The outer half of a steerable underwater wing needs a steel backbone. Inboard it joins the end of a 316 stub, milled to 15.9 mm thick along the chord and 45 high. Outboard, 352 mm from that joint, it meets a tip plate that carries a handling loop. Room inside the skins is 47 mm high at the joint and 28 at the tip. The water lifts this half with 2.5 kN, centred 160 mm from the joint, up or down. On deck, someone may pull the loop in any direction with 1 kN, 180 mm beyond the tip plate. A 3 mm steel gusset ties the loop's after leg to the backbone's tip. A core bonds the backbone to the wing's two 3 mm plastic skins, which are 450 mm long along the chord at the joint and 270 at the tip. Ten pieces a year, all in sea water.

Lift gives 2.5 kN × 160 mm = 400 N m at the joint. The loop, pulled up or down, gives more: 1 kN × 532 mm = 532 N m. A flat bar on edge uses the wing's height best. At 15.9 x 44 mm its section modulus is 5,120 mm³, so the two loads cause 78 and 104 MPa, against 205 MPa yield.

The height tapers to 25 mm with the wing. At the tip, the loop's 180 N m on 1,650 mm³ makes 109 MPa, so the stress stays nearly even along the bar.

Pulled fore or aft, the loop bends the bar across its thickness. At the tip, 180 N m on 1,050 mm³ makes 171 MPa. A slanting pull bends the bar both ways at once, and at a corner of its section that adds up to √(109² + 171²) = 203 MPa at worst. This is only just under yield, though the gusset takes a part of it. At the joint, 532 N m on 1,850 mm³ would make 288 MPa in the bar alone, and it would yield. So the core must pass this load on to the skins. Their section modulus along the chord is 2 × 3 × 450² / 6 = 202,500 mm³ there, which takes 532 N m at under 3 MPa. Until the wing is filled and bonded, the bare steel yields at 0.7 kN fore or aft, so it must not be hauled by its loop.

The thickness matches the stub's flat end, so one butt weld joins them without a step. The root is bevelled at 30 degrees from both faces down to a 2 mm land, so the weld can go right through and be ground flush. The material is 316, like the stub, and plasma cuts the outline from plate.

The model, in FreeCAD:

```python
"""Wing spar. x runs outboard from the vehicle's middle, with the joint to the stub at 620; y is the height, z the thickness along the chord.
Its butt weld to the stub is welded through, ground flush and radiographed, and sees 78 MPa from the lift and 104 from a pull up or down at the loop.
With gusset and core it bears 1 kN at the loop in any direction; without the gusset's help its tip would see up to 203 MPa, just under yield."""

import math
import FreeCAD as App
import Part
from FreeCAD import Vector

T16 = 15.88
WELD_LAND, WELD_BEVEL = 2, 30  # root face and angle of a double-V butt weld, which fills the grooves that are drawn
SKIN_X = 164
SPAN = 806
SKIN_GAP = 2
TIP_X = SKIN_X + SPAN + SKIN_GAP
STUB_OUT = 620
SPAR_ROOT, SPAR_TIP = 44, 25  # its depths


def polygon(*points):
    """A face in the XY plane."""
    corners = [Vector(x, y, 0) for x, y in points]
    return Part.Face(Part.makePolygon(corners + corners[:1]))


def weld_run(thick):
    """How far a double-V bevel reaches back from the joint."""
    return (thick - WELD_LAND) / 2 * math.tan(math.radians(WELD_BEVEL))


def double_vee(thick):
    """Both grooves of a butt weld at x = 0, in bars that run along x and are so thick along y."""
    root, top, run = WELD_LAND / 2, thick - WELD_LAND / 2, 2 * weld_run(thick)
    return Part.makeCompound([polygon((0, s * root), (s * run, s * top), (-s * run, s * top)) for s in (-1, 1)])


def spar_outline():
    return polygon((STUB_OUT, -SPAR_ROOT / 2), (TIP_X, -SPAR_TIP / 2), (TIP_X, SPAR_TIP / 2), (STUB_OUT, SPAR_ROOT / 2))


spar = spar_outline().extrude(Vector(0, 0, T16))
grooves = double_vee(T16)
grooves.Placement = App.Placement(Vector(STUB_OUT, SPAR_ROOT, T16 / 2), App.Rotation(Vector(1, 0, 0), 90))
spar = spar.cut(grooves.extrude(Vector(0, -2 * SPAR_ROOT, 0)))

result = spar.removeSplitter()
Part.show(result)
```
